On each side of a tilt table the back section swings on a shoulder screw, and this part anchors that screw in the side rail, an 80 mm wide tube with 3 mm walls and a 25 mm hole through both. The frame's rear cross tube, 40 mm square, is later welded on the rail's inner wall and covers most of the hole there. Measured outward from the rail's outer wall, the 12 mm thick swinging lever starts at 18 mm, needs 4 mm before it for a bush flange, shim and play, and the screw's head seats at 32 mm; the screw has a shoulder 20 mm in diameter and 30 mm long, then 16 mm of M16 thread. The lever pulls across the screw with up to 4,300 N at its mid-plane, through 20 degrees of slow swing, and a year's tables take 80.

The pull acts 24 mm outside the rail, so it tries to pry the anchor out with 4,300 x 24 = 103 N m. A boss on one 3 mm wall would bend that wall. A 24.8 mm shank through both walls turns the moment into forces of about 1.3 kN in the plane of each wall, where the tube is stiff. It is welded in before the cross tube goes on, round the head outside and in the chamfer at the shank's end inside, and the inner weld is ground flush.

The head is 34 mm in diameter and 14 mm long, which leaves the 4 mm asked for. The screw's shoulder is let 12 mm into it, so the 20 mm shoulder takes the bending and the M16 thread only clamps. At the outer wall the drilled shank has 1,240 mm³, for 83 MPa in S355.

It is turned from bar, shank first. The shoulder's seat is bored after welding, in line with the one across the table, and the M16 thread is drilled and tapped in the same setting: cut earlier, it would stand off the seat's axis and the shoulder would bind.

The model, in OpenSCAD:

```openscad
// Hip boss. Its shank is welded into both walls of the side rail, and the screw's shoulder is let into its head.

$fn = 96;

SIDE_TUBE = [80, 60, 3];
PIVOT_D = 20;
BUSH_FLANGE = 1.5;
BOSS_D = 34;
SHIM_T = 2;  // where one welded frame turns in another, shim rings are picked to leave 0.5 of side play
SIDE_ROOM = BUSH_FLANGE + SHIM_T + 0.5;
SIDE_X = 222;
HIP_LEVER_X = 286;
HIP_LEVER_T = 12;
HIP_BOSS_HOLE = 25;
HIP_SPIGOT = 12;
HIP_THREAD = 16;
HIP_BOSS_X = HIP_LEVER_X - HIP_LEVER_T / 2 - SIDE_ROOM;
HIP_BOSS_L = HIP_BOSS_X - SIDE_X - SIDE_TUBE[0] / 2;
eps = 0.01;

// A hole down from its mouth at the origin, with a 90 degree countersink of diameter sink.
module hole(d, depth, sink = 0) {
    translate([0, 0, -depth])
        cylinder(d = d, h = depth + eps);
    if (sink > d) {
        rise = (sink - d) / 2;
        translate([0, 0, -rise])
            cylinder(r1 = d / 2, r2 = sink / 2 + eps, h = rise + eps);
    }
}

r = BOSS_D / 2;
shank = HIP_BOSS_HOLE / 2 - 0.1;
end = -SIDE_TUBE[0];

difference() {
    rotate_extrude()
        polygon([
            [0, end],
            [shank - 1, end],
            [shank, end + 1],
            [shank, 0],
            [r, 0],
            [r, HIP_BOSS_L - 0.5],
            [r - 0.5, HIP_BOSS_L],
            [0, HIP_BOSS_L]
        ]);
    translate([0, 0, HIP_BOSS_L]) {
        hole(PIVOT_D, HIP_SPIGOT, PIVOT_D + 1);
        hole(16, HIP_SPIGOT + HIP_THREAD + 7);
    }
}
```
